A gear is needed to turn and follow the nut of a lifting screw, 10,000 a year.

It goes onto the nut from below. The nut's seat is 292.9 mm across and ends at a shoulder, which is our datum. The nut has three M5 threads, radial, at −35°, 85° and 205°, at 23.9, 15.6 and 7.3 mm below the shoulder.

The mating pinion is nylon, module 4, 20 teeth, 20° pressure angle, at 200.8 mm centre distance. It stays at one height while the nut climbs 75 mm. With the nut down, the pinion's teeth reach from 65 mm below the shoulder to 44 mm above it, and the mesh must be full at both ends of travel.

The ratio must be 4:1. Torque on the gear is 175 N m rated and 260 N m peak. It runs dry indoors.

Four to one on a 20-tooth pinion means 80 teeth, 160 mm in pitch radius.

The height follows from the travel. The band must stay above the pinion's lower end when down and below its upper end 75 mm higher. That leaves 34 mm, so the face is 32 mm wide. A collar reaches from there to the shoulder, 63 mm in all, and takes the three countersunk screws. Its radius is 154 mm, 1 mm inside the tooth roots, so the hob runs out freely over it.

At peak torque the teeth carry 260 / 0.16 = 1.6 kN, about 30 MPa at the root, so aluminium is enough. A356 is gravity die cast as a ring, which saves cutting away a solid middle, then milled and hobbed. Each screw sees 260 / 0.1465 / 3 = 590 N in shear. The rim under the teeth is 8.5 mm thick.

CAD program (build123d, mm):

```python
"""Ring gear. z = 0 is the lower end of the teeth; the top, at z = 63, meets the nut's shoulder."""

import math
from build123d import *

LEAD = 25
TRACK_Z = 214
GEAR_SEAT_R = 146.5
MODULE = 4
GEAR_TEETH = 80
PRESSURE_ANGLE = 20
BACKLASH = 0.3
GEAR_FILLET = 1.7
GEAR_Z, GEAR_W, GEAR_H, COLLAR_R, GEAR_SCREW_ANGLES, GEAR_HOLE = 160, 32, 63, 154, (-35, 85, 205), (5.5, 11.4)
ALONG_X = Rot(0, 90, 0)


def sin(angle):
    return math.sin(math.radians(angle))


def cos(angle):
    return math.cos(math.radians(angle))


def polar(r, angle):
    return r * cos(angle), r * sin(angle)


def radial(angle, r, z):
    """A place whose z points outward from the lift axis."""
    return Rot(0, 0, angle) * Pos(r, 0, z) * ALONG_X


def turned(*outline, arc=360):
    """A body of revolution about z from its (r, z) outline; a sector lies evenly about +x."""
    with BuildPart() as body:
        with BuildSketch(Plane.XZ.rotated((0, 0, -arc / 2 if arc < 360 else 0))):
            with BuildLine():
                Polyline(*outline, close=True)
            make_face()
        revolve(axis=Axis.Z, revolution_arc=arc)
    return body.part


def track_z(angle):
    """Height of the nut's ball track in the machine, as GEAR_Z is the gear's, with the nut down; the angle counts on through the turns."""
    return TRACK_Z + LEAD * angle / 360


GEAR_SCREWS = [(angle, track_z(angle) - LEAD / 2) for angle in GEAR_SCREW_ANGLES]  # on the land between two grooves


def gear_outline(teeth, bore_r, root_fillet):
    """Involute teeth, the first on +x."""
    pitch_r = MODULE * teeth / 2
    base_r, root_r, tip_r = pitch_r * cos(PRESSURE_ANGLE), pitch_r - 1.25 * MODULE, pitch_r + MODULE

    def involute(r):
        roll = math.sqrt(max(r / base_r, 1) ** 2 - 1)
        return math.degrees(roll - math.atan(roll))

    def flank(r, side, turn=0):
        return polar(r, turn + side * (90 / teeth - math.degrees(BACKLASH / 2 / pitch_r) + involute(pitch_r) - involute(r)))

    radii = [root_r + (tip_r - root_r) * k / 7 for k in range(8)]
    with BuildSketch() as gap:
        with BuildLine():
            left = Spline(*[flank(r, 1) for r in radii])
            right = Spline(*[flank(r, -1, 360 / teeth) for r in radii])
            ThreePointArc(left @ 0, polar(root_r, 180 / teeth), right @ 0)
            Line(left @ 1, right @ 1)
        make_face()
        fillet(gap.vertices().sort_by_distance((0, 0, 0))[:2], root_fillet)
    tooth = [Edge.make_three_point_arc(flank(tip_r, -1), (tip_r, 0), flank(tip_r, 1)), *gap.edges().filter_by(GeomType.LINE, reverse=True)]
    return Face(Wire([edge.rotate(Axis.Z, 360 / teeth * k) for k in range(teeth) for edge in tooth]), [Wire.make_circle(bore_r)])


with BuildPart(mode=Mode.PRIVATE) as collar:
    add(turned((GEAR_SEAT_R, GEAR_W), (COLLAR_R, GEAR_W), (COLLAR_R, GEAR_H), (GEAR_SEAT_R + 1, GEAR_H), (GEAR_SEAT_R, GEAR_H - 1)))
    with Locations(*[radial(angle, COLLAR_R, z - GEAR_Z) for angle, z in GEAR_SCREWS]):
        CounterSinkHole(GEAR_HOLE[0] / 2, GEAR_HOLE[1] / 2, 12, 90)
with BuildPart() as gear:
    extrude(gear_outline(GEAR_TEETH, GEAR_SEAT_R, GEAR_FILLET), amount=GEAR_W, dir=(0, 0, 1))
    add(collar.part)

result = gear.part
```
